A model boat's propeller shaft needs its own bearing inside the pod's tail. We make one a year, and it should be easy to renew.

The shaft is brass, 1.5 mm in diameter, and turns at about 2,150 rpm. The housing is a 4 mm bore in printed plastic. Starting from the inner face of the lip seal, there are 4.4 mm along the shaft up to the back of a coupling, which needs about 0.3 mm of end play. Going astern, that coupling pushes against the bearing with about 0.1 N.

The propeller sits some 24 mm behind the seal's inner face, so the shaft tries to tip. Friction matters: the motor gives only 0.38 mN m. The seal's lip must be kept greased from this side. Water may seep past it in time.

With so little torque to spare, the bearing must run easily and survive a drop of water. Acetal on brass does both, and it is soft enough to press into a printed housing.

The shaft overhangs by 24 mm, so the bush uses all the length there is: 4.1 mm, which leaves the 0.3 mm of end play. The bore is turned to 1.55 mm. Pressing the bush in closes it by about 0.015 mm, since the printed housing gives more than the acetal; 0.035 mm of play is left, and the shaft still turns freely. Over the 3.6 mm that bears, this play still lets the propeller wander by about 0.25 mm to each side; a longer bush has no room.

The outside is 4.06 mm, a press fit of 0.06 mm in the housing, with a 0.3 mm chamfer to start it. At the seal's end the bore opens to 2.5 mm for 0.5 mm. This pocket holds grease against the lip and feeds the bearing as well.

Outside, bore and recess are turned in one chucking, so that the shaft runs true to the housing.

The part in OpenSCAD (millimetres):

```openscad
// Shaft bush. The shaft's own bearing, in acetal. Its recess holds grease for bore and lip, on the seal's dry side. z runs forward

$fn = 96;

TURNED_EDGE = 0.3;
POD_TAIL = -19;
CAP_T = 1.5;
CAP_WALL = 0.8;
MOTOR_X = -9;
MOTOR_SHAFT_L = 3.5;
MOTOR_BOSS = 4;
END_PLAY = 0.1;  // of the motor in the pod, and of the shaft toward the motor
ASTERN_PLAY = 0.3;  // of the shaft toward its bush
SEAL_L = 1.2;
BUSH_PRESS = 0.06;
GREASE_D = 2.5;
GREASE_L = 0.5;
DOG_L = 3;
CLAW_L = 1.5;
COUPLING_X = MOTOR_X - MOTOR_SHAFT_L;
DOG_X = COUPLING_X - END_PLAY + CLAW_L;
BUSH_X = DOG_X - DOG_L - ASTERN_PLAY;
SEAL_X = POD_TAIL - CAP_T + CAP_WALL + SEAL_L;
BUSH_L = BUSH_X - SEAL_X;
SHAFT_D = 1.5;
BORE_PLAY = 0.05;
eps = 0.01;

module turned_body(r, l) {
    rotate_extrude()
        polygon([
            [0, 0],
            [r - TURNED_EDGE, 0],
            [r, TURNED_EDGE],
            [r, l],
            [0, l]
        ]);
}

difference() {
    turned_body((MOTOR_BOSS + BUSH_PRESS) / 2, BUSH_L);
    translate([0, 0, -eps])
        cylinder(d = SHAFT_D + BORE_PLAY, h = BUSH_L + 2 * eps);
    translate([0, 0, -eps])
        cylinder(d = GREASE_D, h = GREASE_L + eps);
}
```
